The base carries a 180 kg palletizing robot in dusty halls; 300 a year. Datum: waist axis at floor level, x forward, z up, in mm.
- Floor plate 900 × 750: eight M20 bolts and two Ø16 pins, positions free.
- Waist reducer on z 222: spigot Ø370 × 32, sixteen M16 on Ø404, first at 11.25°. Tilt 20.6 kN m, torque 7.84 kN m.
- Its grease stays in, with an M10×1 drain. Cable tube Ø90 ends at z 152; seal 90×110×12, top at z 174.
- Connector box 520 × 212 on x −353, centre z 112: M8 at ±235, ±81.
- Two Ø32 harnesses run from box to tube; clamps under z 104 at x −245, y ±50, M6 74 apart. M6 earth.
- Stop lever on z 262 pivots at x −373 (Ø32 shoulder, M24). At ±28° its pads, 60 long, 70 out and 52 off centre, meet the base. Load 110 kN, 114 out.
- Ø8 zero pin at x −326, y 105.

Most of this part is a drum between the reducer and the floor, with room inside for cables. That suits ductile iron, sand cast with one core that is open below; a side core shapes the rear wall and its window. The drum is 494 mm across with walls of about 14 mm.

The core leaves a 10 mm floor at z 174 under the reducer. It closes the grease room and holds the tube's seal, and the drain is drilled level with it. A rib hanging from the tunnel roof carries the harness clamps.

The foot stands on four machined pads 6 mm high, so it can't rock on its middle and only the pads need milling. All eight bolts pass through them. Their front and rear groups lie 457 mm apart on average, so 20.6 kN m puts about 11 kN on each of four bolts.

The stop's two abutments are cast on a block behind the drum, 40 mm high. The pivot's shoulder is sunk 10 mm into the block, so its thread takes no shear.

CAD program (build123d, mm):

```python
"""Base."""

import math
from functools import cache
from typing import NamedTuple
from build123d import *

X, Y, Z = Vector(1, 0, 0), Vector(0, 1, 0), Vector(0, 0, 1)
STOCK = 3  # machining stock on castings
DRAFT, DEEP_DRAFT = 1.5, 1.1
CORE_PRINT = 50
LEAD_IN = 0.8
RIM_BREAK, RIM_RUN_OUT, MOUTH_BREAK = 1, 0.4, 0.4
CAST_BEVEL = STOCK + RIM_BREAK
SPOT_FACE = 2
WIDE_PLAY = 0.15
PITCH = {3: 0.5, 4: 0.7, 5: 0.8, 6: 1, 8: 1.25, 10: 1.5, 12: 1.75, 16: 2, 20: 2.5, 24: 3}
TAP_DRILL = {3: 2.5, 4: 3.3, 5: 4.2, 6: 5, 8: 6.8, 10: 8.5, 12: 10.2, 16: 14, 20: 17.5, 24: 21}
CLEARANCE = {3: 3.4, 4: 4.5, 5: 5.5, 6: 6.6, 8: 9, 10: 11, 12: 13.5, 16: 17.5, 20: 22}
COUNTERBORE = {5: 9.5, 6: 11, 8: 14, 10: 18, 12: 20, 16: 26, 20: 40}


class Holes(NamedTuple):
    """Like holes, from their mouths along one way."""
    points: list
    along: Vector
    d: float
    depth: float
    tap: int = 0
    thread: float = 0
    pitch: float = 0
    recess: tuple = (0, 0)  # counterbore: across, deep
    countersink: float = 0
    reamed: bool = False
    broken: float = 0  # chamfer at the mouth
    countersunk: float = 0  # chamfer in the floor of the counterbore


class Seat(NamedTuple):
    """A machined round face of a casting, with the bores in it or the spigot that it crowns."""
    at: tuple
    along: Vector  # into the metal
    face: float  # diameter faced
    cored: float = 0  # diameter of the cast hole
    bores: tuple = ()  # (diameter, depth), widest first
    spigot: tuple = ()  # diameter, height
    rim: float = 0  # diameter of the boss, if a chamfer is cut round it


class Pad(NamedTuple):
    """A machined oblong face of a casting; its length lies along x."""
    at: tuple
    along: Vector
    length: float
    width: float


class Buffer(NamedTuple):
    """It stands on z = 0, with its length along x."""
    length: float
    width: float
    thick: float


class Reducer(NamedTuple):
    """Along z from the face of the case that seats on its housing."""
    flange_d: float
    spigot_d: float
    circle: float
    screws: int
    screw: int
    spigot: float
    flange: float
    body: float
    out: float
    rim: float
    carrier_d: float
    recess_d: float
    bore: float
    module: float
    sun: int
    planet: int
    pins: int
    width: float
    crank_d: float
    bolt: int
    cluster: tuple  # (radius, angle) of the output screws between two planets
    cord: float

    @property
    def seat_d(self):
        return self.spigot_d + WIDE_PLAY

    @property
    def ring_d(self):
        return self.recess_d + 3

    @property
    def crank_radius(self):
        return self.module * (self.sun + self.planet) / 2

    @property
    def ratio(self):
        return 1 + self.pins * self.planet / self.sun


def polar(radius, angle):
    return radius * math.cos(math.radians(angle)), radius * math.sin(math.radians(angle))


def ring(count, circle, first=0):
    return [polar(circle / 2, first + 360 * k / count) for k in range(count)]


def corners(a, b):
    return [(i * a / 2, j * b / 2) for i in (-1, 1) for j in (-1, 1)]


def on_x(points, x, centre=(0, 0)):
    return [(x, centre[0] + u, centre[1] + v) for u, v in points]


def on_z(points, z, centre=(0, 0)):
    return [(centre[0] + u, centre[1] + v, z) for u, v in points]


def clear(points, along, screw, depth, sunk=0):
    return Holes(points, along, CLEARANCE[screw], depth, recess=(COUNTERBORE[screw], sunk) if sunk else (0, 0))


def tapped(points, along, screw, thread, depth=0, pitch=0):
    return Holes(points, along, screw - pitch if pitch else TAP_DRILL[screw], depth or thread + 3 * PITCH[screw], screw, thread, pitch or PITCH[screw])


def broken(holes):
    return holes._replace(broken=MOUTH_BREAK)


def plug_hole(points, along, depth):
    return tapped(points, along, 10, 12, depth, pitch=1)


def zero_hole(at, along, depth):
    """Each axis has two of these, which a pin joins when the axis stands at its zero."""
    return Holes([at], along, ZERO_PIN, depth, reamed=True)


def facing(at, way, x=None):
    """A place whose z points along way."""
    return Plane(at, x_dir=x or (Y if abs(way.X) > 0.9 else X), z_dir=way).location


def case_screws(reducer):
    return ring(reducer.screws, reducer.circle, 180 / reducer.screws)


WAIST_RV = Reducer(440, 370, 404, 16, 16, 32, 40, 83, 91, 6, 330, 314, 146, 2, 69, 40, 60, 18, 36, 16, ((135, -22.5), (135, -7.5), (135, 7.5), (135, 22.5), (102, 0)), 4)
LEVER_PAD = Buffer(60, 40, 20)
ZERO_PIN = 8
FOOT_REAR, FOOT_FRONT, FOOT_SIDE, FOOT_HEIGHT, FOOT_RELIEF = -353, 294, 320, 45, 6
FOOT_PADS = ((-255, 196), (220, 148))  # middle in x, length
FOOT_PAD_Y, FOOT_PAD_WIDTH = 236, 168
ANCHOR_ROW = ((-280, 250), (-205, 265), (180, 250), (250, 205))
ANCHORS = [*ANCHOR_ROW, *((x, -y) for x, y in ANCHOR_ROW[::-1])]
LOCATING_HOLES = ((-243, 258), (215, 228))  # for two pins in the foundation
DRUM_D, DRUM_HEIGHT, DRUM_WALL = 494, 218, 14
WAIST_Z, WAIST_BOSS_D = 222, 448
TUNNEL_WIDTH, TUNNEL_ROOF, REAR_WALL, BASE_WINDOW = 330, 176, 18, (292, 124)
CLAMP_SCREWS = 74
SUMP_Z, SUMP_WALL, WAIST_SEAL = 174, 10, (90, 110, 12)  # the floor under the reducer, and its seal on the cable tube
SUMP_DRAIN = (252, 0, SUMP_Z + 4.5)
CLAMP_RIB_X, CLAMP_RIB_Z = -245, 104
TUNNEL_CLAMPS = [(CLAMP_RIB_X, s * 50, CLAMP_RIB_Z) for s in (-1, 1)]
BASE_EARTH = (-271, 0, TUNNEL_ROOF)
LIFT_BOSS = (((-294, -200), (140, 202), (25, 157)), ((-291, -248), (140, 193), (100, DRUM_HEIGHT - 4)))  # x, y and z of its root and of its head
STOP_Z = 262
STOP_PIVOT_X = -373
STOP_WIDTH = 64
STOP_SWING = 28
STOP_SHOULDER = (32, 50)
STOP_THREAD = (24, 28)
STOP_SUNK = 10
STOP_BUFFER_X = 70
STOP_BLOCK_WIDTH = 244
ABUTMENT_HEIGHT = 40
WAIST_ZERO = (-326, 105)
BOX_WIDTH = 520
BOX_BOTTOM = 6
BOX_HEIGHT, BOX_Z = DRUM_HEIGHT - BOX_BOTTOM, (DRUM_HEIGHT + BOX_BOTTOM) / 2
BOX_SCREWS = corners(BOX_WIDTH - 50, BOX_HEIGHT - 50)
BASE_SEATS = [Seat((0, 0, WAIST_Z), -Z, 456, WAIST_RV.spigot_d - 2 * STOCK, ((WAIST_RV.seat_d, 35),), rim=WAIST_BOSS_D), Seat((0, 0, SUMP_Z), -Z, 0, 100, (WAIST_SEAL[1:],))]
BASE_STOP_PAD = Pad((-345, 0, STOP_Z), -Z, 176, 120)
BASE_STOP_SEAT = Seat((STOP_PIVOT_X, 0, STOP_Z), -Z, 0, 0, ((STOP_SHOULDER[0], STOP_SUNK),))
BASE_FOOT_PADS = [Pad((x, s * FOOT_PAD_Y, 0), Z, length + 4, FOOT_PAD_WIDTH + 4) for x, length in FOOT_PADS for s in (-1, 1)]
BASE_HOLES = {
    "anchors": broken(clear(on_z(ANCHORS, FOOT_HEIGHT), -Z, 20, FOOT_HEIGHT, SPOT_FACE))._replace(countersunk=MOUTH_BREAK),
    "reducer": tapped(on_z(case_screws(WAIST_RV), WAIST_Z), -Z, 16, 29),
    "stop": tapped([(STOP_PIVOT_X, 0, STOP_Z - STOP_SUNK)], -Z, STOP_THREAD[0], STOP_Z - STOP_SUNK - WAIST_Z, STOP_Z - STOP_SUNK - WAIST_Z),
    "locating": broken(Holes(on_z(LOCATING_HOLES, FOOT_HEIGHT), -Z, 16, FOOT_HEIGHT, reamed=True)),
    "drain": plug_hole([SUMP_DRAIN], -X, SUMP_DRAIN[0] - BASE_SEATS[0].cored / 2 + 1),
    "zero": zero_hole((*WAIST_ZERO, STOP_Z + ABUTMENT_HEIGHT), -Z, 16),
    "box": tapped(on_x(BOX_SCREWS, FOOT_REAR, (0, BOX_Z)), X, 8, 18),
    "clamps": tapped([(x, y + s * CLAMP_SCREWS / 2, z) for x, y, z in TUNNEL_CLAMPS for s in (-1, 1)], Z, 6, 12),
    "earth": tapped([BASE_EARTH], Z, 6, 17),
}
TUBE_BOTTOM = 152


def level(z):
    return Plane.XY.offset(z)


def drafted(sketch, way, length, edge=0, draft=DRAFT, mode=Mode.ADD, bevel=0):
    """Draws a sketch from the parting with draft, and rounds or bevels the far edge."""
    solids = []
    for face in sketch.faces():
        solid = Solid.extrude_taper(face if face.normal_at().dot(way) > 0 else -face, way * length, draft)
        far = max(solid.faces().filter_by(GeomType.PLANE), key=lambda f: f.center().dot(way))
        solids.append(solid.fillet(edge, far.edges()) if edge else solid.chamfer(bevel, None, far.edges()) if bevel else solid)
    add(solids, mode=mode)


def mound(xs, ys, zs, edge, mode=Mode.ADD):
    """A block that narrows upward, with its upright and top edges rounded."""
    with BuildSketch(level(zs[0])) as footprint:
        with Locations((sum(xs) / 2, sum(ys) / 2)):
            RectangleRounded(xs[1] - xs[0], ys[1] - ys[0], edge + 1 + (zs[1] - zs[0]) // 50)
    drafted(footprint.sketch, Z, zs[1] - zs[0], edge, DEEP_DRAFT, mode)


def block(xs, ys, zs, edge=0, mode=Mode.ADD):
    solid = Solid.make_box(xs[1] - xs[0], ys[1] - ys[0], zs[1] - zs[0], Plane((xs[0], ys[0], zs[0])))
    add(solid.fillet(edge, solid.edges()) if edge else solid, mode=mode)


def boss(at, way, d, length, edge=0, draft=DEEP_DRAFT, mode=Mode.ADD):
    """A round boss or pocket that narrows from d as it is drawn."""
    end = d / 2 - length * math.tan(math.radians(draft))
    add(spun([(0, 0), (d / 2, 0), (end, length), (0, length)], {2: edge} if edge else None).moved(facing(at, way)), mode=mode)


def cored(blank, cores):
    with BuildPart() as casting:
        add(blank)
        add(cores, mode=Mode.SUBTRACT)
    return casting.part


def spun(points, rounds=None):
    """A solid of revolution about z through (radius, z); rounds gives radii for the corners by their number."""
    face = Face(Wire.make_polygon([(r, 0, z) for r, z in points]))
    for k, radius in (rounds or {}).items():
        face = face.fillet_2d(radius, [face.vertices().sort_by_distance((points[k][0], 0, points[k][1]))[0]])
    return Solid.revolve(face, 360, Axis.Z)


def hole_cutter(holes):
    points = [(holes.d / 2, holes.depth), (0, holes.depth), (0, -1)]
    mouth = lambda r: [(r + holes.broken + 1, -1), (r, holes.broken)] if holes.broken else [(r, -1)]
    if holes.tap:
        ends = [(holes.tap / 2, holes.thread), (holes.d / 2, holes.thread)] if holes.thread < holes.depth else []
        points[0] = points[0] if ends else (holes.tap / 2, holes.depth)
        return spun([*points, *mouth(holes.tap / 2), *ends])
    if holes.recess[0]:
        r, deep = holes.recess[0] / 2, holes.recess[1]
        floor = [(holes.d / 2 + holes.countersunk, deep), (holes.d / 2, deep + holes.countersunk)] if holes.countersunk else [(holes.d / 2, deep)]
        return spun([*points, *mouth(r), (r, deep), *floor])
    if holes.countersink:
        return spun([*points, (holes.countersink / 2 + 1, -1), (holes.d / 2, (holes.countersink - holes.d) / 2)])
    return spun([*points, *mouth(holes.d / 2)])


def drill(*patterns):
    cutters = [(hole_cutter(holes), holes) for holes in patterns]
    add([cutter.moved(facing(p, holes.along)) for cutter, holes in cutters for p in holes.points], mode=Mode.SUBTRACT)


def machine(*cuts, stock=STOCK):
    """Takes the stock off seats and pads; each bore and spigot gets its lead-in, each rim its chamfer."""
    over = -stock - 1
    for cut in cuts:
        if isinstance(cut, Pad):
            cutter = Solid.make_box(cut.length, cut.width, -over, Plane((-cut.length / 2, -cut.width / 2, over)))
        elif cut.spigot:
            r, height = cut.spigot[0] / 2, cut.spigot[1]
            cutter = spun([(0, over), (cut.face / 2, over), (cut.face / 2, height), (r, height), (r, LEAD_IN), (r - LEAD_IN, 0), (0, 0)])
        else:
            mouth = cut.face / 2 or cut.bores[0][0] / 2 + LEAD_IN
            points, depth = [(0, over), (mouth, over), (mouth, 0)], LEAD_IN if cut.bores else 0
            if cut.bores and cut.face:
                points.append((cut.bores[0][0] / 2 + LEAD_IN, 0))
            for d, deep in cut.bores:
                points, depth = [*points, (d / 2, depth), *([(d / 2, deep)] if deep > depth else [])], deep
            cutter = spun([*points, (0, depth)])
        add(cutter.moved(facing(cut.at, cut.along)), mode=Mode.SUBTRACT)
        if isinstance(cut, Seat) and cut.rim:
            inner, outer = cut.rim / 2 - RIM_BREAK, cut.rim / 2 + RIM_RUN_OUT
            add(spun([(inner - 1, -1), (outer, -1), (outer, outer - inner)]).moved(facing(cut.at, cut.along)), mode=Mode.SUBTRACT)


@cache
def base_blank():
    """It parts under the foot, above its four pads; a side core forms the rear wall."""
    r, seat, waist = DRUM_D / 2, WAIST_BOSS_D / 2, 254
    with BuildPart() as base:
        with BuildSketch(level(FOOT_RELIEF)) as foot:
            with BuildLine():
                rear, front = (FOOT_REAR, 278), (FOOT_FRONT, 262)
                for s in (-1, 1):
                    ThreePointArc((rear[0], s * rear[1]), (-30, s * FOOT_SIDE), (front[0], s * front[1]))
                Line((rear[0], -rear[1]), rear)
                Polyline((front[0], -front[1]), (front[0], -125), (waist, -85), (waist, 85), (front[0], 125), front)
            make_face()
            fillet(foot.vertices().filter_by(lambda v: v.X > 0), 45)
            fillet(foot.vertices().filter_by(lambda v: v.X < 0), 8)
        drafted(foot.sketch, Z, FOOT_HEIGHT - FOOT_RELIEF, 6, DEEP_DRAFT)
        with BuildSketch(level(FOOT_RELIEF)) as pads:
            add(foot.sketch_local)
            (rear_x, rear_length), (front_x, front_length) = FOOT_PADS
            with Locations(((rear_x + rear_length / 2 + front_x - front_length / 2) / 2, 0)):
                Rectangle(front_x - front_length / 2 - rear_x - rear_length / 2, 3 * FOOT_SIDE, mode=Mode.SUBTRACT)
            Rectangle(3 * FOOT_SIDE, 2 * FOOT_PAD_Y - FOOT_PAD_WIDTH, mode=Mode.SUBTRACT)
            Circle(r - DRUM_WALL + 6, mode=Mode.SUBTRACT)
        drafted(pads.sketch, -Z, FOOT_RELIEF - RIM_BREAK)
        with BuildSketch(level(RIM_BREAK)) as soles:
            add(pads.sketch_local)
            offset(amount=-0.5)
        drafted(soles.sketch, -Z, CAST_BEVEL, draft=45)
        add(spun([(0, 20), (r + 20, 20), (r + 19, FOOT_HEIGHT - 0.5), (r + 3.5, FOOT_HEIGHT), (r, DRUM_HEIGHT), (seat + 0.2, DRUM_HEIGHT), (seat, WAIST_Z + STOCK), (0, WAIST_Z + STOCK)], {3: 14, 4: 10})
            & Solid.extrude_taper(level(FOOT_RELIEF) * Face.make_rect(2 * waist - 3, 2 * FOOT_SIDE), Z * 240, DEEP_DRAFT))
        mound((FOOT_REAR + 2, -150), (-TUNNEL_WIDTH / 2 - 2, TUNNEL_WIDTH / 2 + 2), (20, DRUM_HEIGHT - 2), 10)
        mound((FOOT_REAR - 30, FOOT_REAR + REAR_WALL + 14), (-BOX_WIDTH / 2 - 4, BOX_WIDTH / 2 + 4), (FOOT_RELIEF, DRUM_HEIGHT), 10)
        for s in (-1, 1):  # plain bosses without threads; to lift the base, screw M16 eyebolts into the reducer's holes
            for (xs, ys, zs), edge in zip(LIFT_BOSS, (10, 9)):
                mound(xs, sorted(s * y for y in ys), zs, edge)
        mound((220, 260), (-46, 46), (FOOT_RELIEF, 143), 8)
        mound((230, SUMP_DRAIN[0] + 0.7), (-15, 15), (140, 194), 3)
        with BuildSketch(level(DRUM_HEIGHT - 14)) as stop_block:
            with Locations(BASE_STOP_PAD.at[:2]):
                RectangleRounded(BASE_STOP_PAD.length - 8, STOP_BLOCK_WIDTH + 3, 20)
        drafted(stop_block.sketch, Z, STOP_Z + 10 - DRUM_HEIGHT, draft=DEEP_DRAFT)
        with BuildSketch(level(STOP_Z - 5)) as runway:
            with Locations(BASE_STOP_PAD.at[:2]):
                RectangleRounded(BASE_STOP_PAD.length - 12, BASE_STOP_PAD.width - 6, 10)
        drafted(runway.sketch, Z, 5 + STOCK, bevel=CAST_BEVEL)
        with BuildSketch(level(STOP_Z - 5)) as abutments:
            heel, toe = (Vector(STOP_PIVOT_X, 0) + Vector(STOP_BUFFER_X + s * (LEVER_PAD.length / 2 + 6), STOP_WIDTH / 2 + LEVER_PAD.thick).rotate(Axis.Z, STOP_SWING) for s in (-1, 1))
            Polygon(heel, toe, (toe.X, STOP_BLOCK_WIDTH / 2 - 1), (heel.X, STOP_BLOCK_WIDTH / 2 - 1), align=None)
            fillet(abutments.vertices(), 4)
            mirror(about=Plane.XZ)
        drafted(abutments.sketch, Z, ABUTMENT_HEIGHT + 5, draft=DEEP_DRAFT)
        block((FOOT_REAR - 100, FOOT_REAR), (-300, 300), (0, WAIST_Z), mode=Mode.SUBTRACT)
        # The window to the connector box, and the waist's grease room with the hole for its seal
        with BuildSketch(Plane.YZ.offset(FOOT_REAR)) as window:
            with Locations((0, BOX_Z)):
                RectangleRounded(*BASE_WINDOW, 14)
        drafted(window.sketch, X, REAR_WALL + 8, mode=Mode.SUBTRACT)
        boss((0, 0, WAIST_Z + STOCK), -Z, BASE_SEATS[0].cored + 1, WAIST_Z + STOCK - SUMP_Z, mode=Mode.SUBTRACT)
        boss((0, 0, SUMP_Z), -Z, BASE_SEATS[1].cored + 0.5, SUMP_Z - TUBE_BOTTOM, mode=Mode.SUBTRACT)
    return base.part


@cache
def base_core():
    """Room for the harness, open below; it leaves the floor of the grease room, a rib round its drain, and a rib for the harness clamps"""
    r, well, hole, under = DRUM_D / 2 - DRUM_WALL, BASE_SEATS[0].cored / 2, BASE_SEATS[1].cored / 2, SUMP_Z - SUMP_WALL
    tunnel = (FOOT_REAR + REAR_WALL, -120), (-150, 150)
    with BuildPart() as core:
        boss((0, 0, FOOT_RELIEF), Z, 2 * r + 8, 178 - FOOT_RELIEF, 20)
        mound(*tunnel, (FOOT_RELIEF, TUNNEL_ROOF), 16)
        drafted(core.faces().sort_by(Axis.Z)[0], -Z, FOOT_RELIEF + CORE_PRINT, draft=DEEP_DRAFT)
        mound((FOOT_REAR + REAR_WALL + 4, -280), (-71, 71), (150, 234), 12)
        add(spun([(0, TUBE_BOTTOM + 2), (hole + 16, TUBE_BOTTOM + 2), (hole + 22, under), (well + SUMP_WALL, under), (well + SUMP_WALL + 2, 180), (0, 180)]), mode=Mode.SUBTRACT)
        for middle, size, foot in (((r - 20, 0), (70, 29), under + 1), ((CLAMP_RIB_X, 0), (25, 320), CLAMP_RIB_Z)):
            drafted(level(180) * Pos(*middle) * Face.make_rect(*size), -Z, 180 - foot, 2, DEEP_DRAFT, Mode.SUBTRACT)
    return core.part


casting = cored(base_blank(), [base_core()])
with BuildPart() as base:
    add(casting)
    machine(*BASE_SEATS, BASE_STOP_PAD, BASE_STOP_SEAT, *BASE_FOOT_PADS)
    drill(*BASE_HOLES.values())

result = base.part
```
